A running robot's 5 kg battery slides out through the left flank of its torso, and this door closes the opening, stays on the battery and serves as its handle. Seen from that side, with X forward and heights from the hip axes, the opening runs from X -53 to 65 and from 306 to 472 mm in a curved skin that stands about 101 mm from the middle at the bottom and 129 at the top. The battery's face is 86 mm from the middle, with M3 threads at (32, 335), (32, 398) and (-28, 380); a captive M4 thumb screw with a 16 mm head passes an ear on the battery, 78 mm out at (6, 457), into the frame, and must be worked by hand outdoors; 30 a year. The battery comes out under the left arm, whose shoulder cap still hangs down to 467 mm when the arm is raised level, its limit.

The door continues the torso's curve, so it is a piece of the same skin: PA12, sintered with a 2.2 mm wall and painted. Its edges leave a gap of 0.4 mm at the front, rear and top and 0.8 at the bottom. In an opening that ends at 472 mm, the door's top edge would catch the raised arm's shoulder cap by 4.6 mm, and the battery couldn't come out. So the door ends at 465.6 mm and passes 1.4 mm below the cap. The designers of the chest and back shells, in which the opening is cut, are asked to bring its top down to 466 mm; until they do, the gap at the top is 6.4 mm and lets rain in.

Three bosses reach in to the battery's face, each with 3 mm of plastic under its M3 head.

For pulling, there is a pocket 60 mm wide and 45 high behind a mouth of 58 x 26 mm. The room goes 18 mm further down than the mouth, so the fingers hook behind its lower edge. A gloved finger needs a room about 20 mm deep there, and a floor at 108 mm from the middle would leave only 12 to 15: it lies at 98, which leaves 22 to 25. The room would also hold rain up to the mouth, so a 5 mm drain hole goes through the skin at (6, 420), half a millimetre into the room's bottom. The thumb screw stands in the same pocket, which saves a second recess. But its axis is only 5 mm below the mouth's upper edge, so a 16 mm head wouldn't pass the mouth, and finger and thumb can't go round any head in there. The screw's designer is therefore asked for a head 9 mm across and 13 high, with a folding tab 9 mm wide and 19 long, hinged 11 mm out from the head's seat. For turning, the tab stands out to 138 mm from the middle, 10 past the skin; then it lies down in the pocket, with 24 mm on either side of it for a finger. The head sits on a 9 mm post, which stands 10 mm out of the pocket's floor, to 108 mm from the middle, and runs 30 mm inward from there to the battery's ear. The screw therefore clamps against that post and doesn't bend the skin.

The model, in CadQuery:

```python
"""Battery door. It stays on the battery. The fingers hook behind the lower edge of its pocket, in which the thumb screw stands."""

import math
import cadquery as cq

CLEARANCE = {2.5: 2.9, 3: 3.4, 4: 4.5, 5: 5.5, 6: 6.6}
CAP_HEAD = {2.5: 4.5, 3: 5.5, 4: 7, 5: 8.5, 6: 10}  # ISO 4762
WALL = 2.2  # sintered shells
SEAM = 0.4  # between two shells
SHELL_SEAT = 3  # plastic under a shell screw
# z, x from and to, y from and to, fullness in front and at the rear
TORSO_ROWS = [
    (204, -59, 70, -55, 55, 2.4, 2.6),
    (216, -64, 83, -62, 62, 2.6, 3),
    (250, -69, 100, -82, 82, 3, 3.6),
    (280, -72, 107, -96, 96, 3, 4),
    (320, -75, 114, -104, 104, 3, 4),
    (380, -77, 126, -116, 116, 3, 4),
    (435, -78, 132, -125, 125, 3, 4.2),
    (485, -78, 125, -130, 130, 3, 4.4),
    (530, -76, 110, -130, 130, 3.2, 4.4),
    (565, -70, 92, -128, 128, 3.2, 4.2),
    (600, -56, 64, -122, 122, 3, 3.6),
]
TORSO_WIDEST = 15
BELLY_TOP = 306  # the shells part here to fit the sintering machine
FLANK_FACET = [(75, 124, 500), (124, 52, 395), (50, 104, 320)]
BATTERY_LEFT, BATTERY_TOP, BATTERY_EAR, LATCH_X = 86, 452, 6, 6  # slides out to the left, with its door on it
RAIL_HALF, RAIL_HIGH, RAIL_PLAY = 72, 8, 0.4  # the two trays that the battery slides between
# in the left flank, below the raised arm's shoulder cap
DOOR_BACK, DOOR_FRONT, DOOR_TOP = -53, 65, 466
DOOR_SCREWS = [(32, 335), (32, 398), (-28, 380)]
DOOR_GRIP = (30, 418, 436, 463)
DOOR_FLOOR, DOOR_POST = 98, 108


def box(x0, x1, z0, z1, radius, y0, y1, corners="|Y"):
    """A block from y0 to y1 with rounded corners."""
    block = cq.Workplane("XY", origin=(x0, y0, z0)).box(x1 - x0, y1 - y0, z1 - z0, centered=False)
    return block.edges(corners).fillet(radius)


def pins(d, y0, y1, places):
    """Cylinders from y0 to y1 at places (x, z)."""
    return cq.Workplane("XZ", origin=(0, y0, 0)).pushPoints(places).circle(d / 2).extrude(y0 - y1)


def section(z, x0, x1, y0, y1, front, rear):
    """An outline at height z; fullness 2 is an ellipse and 6 nearly square."""
    y, half, mid, edges = (y0 + y1) / 2, (y1 - y0) / 2, TORSO_WIDEST, []
    for deep, power, way in ((x1 - mid, front, 1), (x0 - mid, rear, -1)):
        fine = []
        for k in range(401):
            t = k * math.pi / 400
            out = math.sin(t) ** (2 / power) if 0 < k < 400 else 0
            along = math.copysign(abs(math.cos(t)) ** (2 / power), math.cos(t))
            fine.append(cq.Vector(mid + deep * out, y - way * half * along, z))
        run = [0]
        for a, b in zip(fine, fine[1:]):
            run.append(run[-1] + (b - a).Length)
        points, i = [fine[0]], 0
        for k in range(1, 14):
            s = run[-1] * k / 14
            while run[i + 1] <= s:
                i += 1
            points.append(fine[i] + (fine[i + 1] - fine[i]) * ((s - run[i]) / (run[i + 1] - run[i])))
        points.append(fine[-1])
        tangents = [cq.Vector(w * way * run[-1] / 14, 0, 0) for w in (1, -1)]
        edges.append(cq.Edge.makeSpline(points, tangents=tangents, parameters=list(range(15)), scale=False))
    return cq.Wire.assembleEdges(edges)


def even(rows):
    """Rows at even steps, on curves that pass through the given ones and never overshoot them."""
    steps = [math.hypot(b[0] - a[0], max(abs(v - u) for u, v in zip(a[1:5], b[1:5]))) for a, b in zip(rows, rows[1:])]
    rates = [[(v - u) / h for u, v in zip(a, b)] for a, b, h in zip(rows, rows[1:], steps)]
    slopes = [
        rates[0],
        *([2 * p * q / (p + q) if p * q > 0 else 0 for p, q in zip(a, b)] for a, b in zip(rates, rates[1:])),
        rates[-1],
    ]
    out, count = [], min(max(round(sum(steps) / 14), 12), 30)
    for i in range(count):
        s, k = i * sum(steps) / (count - 1), 0
        while k < len(steps) - 1 and s > steps[k]:
            s, k = s - steps[k], k + 1
        t, h = s / steps[k], steps[k]
        out.append([
            (1 + 2 * t) * (1 - t) ** 2 * a + t * (1 - t) ** 2 * h * p + t * t * (3 - 2 * t) * b + t * t * (t - 1) * h * q
            for a, b, p, q in zip(rows[k], rows[k + 1], slopes[k], slopes[k + 1])
        ])
    return out


def skin(rows, wall=0.0):
    """A smooth body along Z through rows. With wall, the room inside it."""
    if wall:
        near = [(rows[max(k - 1, 0)], rows[min(k + 1, len(rows) - 1)]) for k in range(len(rows))]
        rows = [
            [r[0], *(r[i] + wall * math.hypot(1, (b[i] - a[i]) / (b[0] - a[0])) * (1 if i % 2 else -1) for i in range(1, 5)), *r[5:]]
            for r, (a, b) in zip(rows, near)
        ]
        rows[0][0] += wall
    return cq.Workplane(obj=cq.Solid.makeLoft([section(*r) for r in even(rows)]))


def torso_body(wall):
    """The torso with the flat facet on its left flank."""
    a, b, c = (cq.Vector(*p) for p in FLANK_FACET)
    normal = (b - a).cross(c - a).normalized()
    facet = cq.Workplane(cq.Plane(origin=a - normal * wall, normal=normal)).rect(1000, 1000).extrude(300)
    return skin(TORSO_ROWS, wall).cut(facet)


half, low, lip, top = DOOR_GRIP
x = LATCH_X
latch = [(x, BATTERY_TOP + 2 * RAIL_PLAY + RAIL_HIGH / 2)]
seat = BATTERY_LEFT + SHELL_SEAT
room = torso_body(WALL)

# the shell's room, in which the screw bosses, the pocket's walls and the latch's post stay standing
hollow = (
    room
    .cut(pins(10, seat - SHELL_SEAT, seat + 70, DOOR_SCREWS))
    .cut(box(x - half - WALL, x + half + WALL, low - WALL, top + WALL, 8 + WALL, DOOR_FLOOR - WALL, 140))
    .cut(pins(9, RAIL_HALF + BATTERY_EAR, DOOR_POST, latch))
)

pocket = (
    room
    .intersect(box(x - half, x + half, low, top, 8, DOOR_FLOOR, 140))
    .union(box(x - half + 1, x + half - 1, lip, top - 1, 7, DOOR_FLOOR, 140))
    .cut(pins(9, DOOR_FLOOR - 1, DOOR_POST, latch))  # the screw's post stands out of the floor
)

door_outline = box(
    DOOR_BACK + SEAM, DOOR_FRONT - SEAM, BELLY_TOP + 2 * SEAM, DOOR_TOP - SEAM, 4, 60, 140, "|Y and >Z"
)

result = (
    torso_body(0)
    .cut(hollow)
    .cut(pins(CAP_HEAD[3] + 1, seat, seat + 80, DOOR_SCREWS))
    .cut(pins(CLEARANCE[3], seat - SHELL_SEAT - 1, seat + 1, DOOR_SCREWS))
    .cut(pocket)
    .cut(pins(CLEARANCE[4], RAIL_HALF, DOOR_POST, latch))
    .cut(pins(5, 110, 140, [(x, low + 2)]))  # drain
    .intersect(door_outline)
)
```
